- Keeps three hardened planet gears from wearing into the aluminium output flange of a robot joint.
- The flange's back is flat, 29.2 mm across. Three 4 mm pins stand out of it, 9.9 mm from the axis and 120 degrees apart; a 2 mm rod stands in the middle. Three open M3 threads lie between the pins.
- Each gear turns on needles round its pin. It is 3.5 mm wide, with a 6 mm bore and tooth roots 10.7 mm across.
- Between the three, a hardened sun gear turns round the rod, 8.8 mm across its tips. It floats endways, and its end lies 0.3 mm from the bare flange.
- From the flange to the next hard face there is 3.9 mm, and the gears need about 0.2 mm of end play.
- Fixed gear teeth surround the place, 31.4 mm across their tips.
- Light axial load, in grease. 1,000 a year.

Gear width and end play leave 0.2 mm for this part. A coating on the flange could wear through, while hard spring steel strip is sold in that thickness and needs no heat treatment. The plate is cut by laser, flat, with nothing to bend.

It is a disc 30 mm across. That supports each planet out to 5.1 mm from its pin, almost to the tooth roots, and keeps 0.7 mm from the fixed teeth. The edge overhangs the flange's flat by 0.4 mm, which does no harm at this load.

Three 4.2 mm holes drop over the pins and stop the disc from turning, so it needs no fastening: the gears shut it in. The middle hole is 2.4 mm, for the rod; the steel round it also stops the sun gear, which keeps 0.1 mm of play. Everything else stays closed, so the plate also covers the flange's open threads.

The part in FreeCAD (millimetres):

```python
"""Arm thrust plate."""

import math
import FreeCAD as App
import Part
from FreeCAD import Vector

PLANET = 21                                             # teeth of a planet
SHAFT_BORE = 2.4
MODULE = 0.6
SUN = 12
PLANET_PIN = 4
WASHER = 0.2
WASHER_D = 30
ORBIT = MODULE * (SUN + PLANET) / 2


def planet_places(z):
    return [Vector(ORBIT * math.cos(math.radians(a)), ORBIT * math.sin(math.radians(a)), z) for a in (0, 120, 240)]


plate = Part.makeCylinder(WASHER_D / 2, WASHER)
holes = [Part.makeCylinder(SHAFT_BORE / 2, WASHER)]
holes += [Part.makeCylinder((PLANET_PIN + 0.2) / 2, WASHER, p) for p in planet_places(0)]

result = plate.cut(holes)
Part.show(result)
```
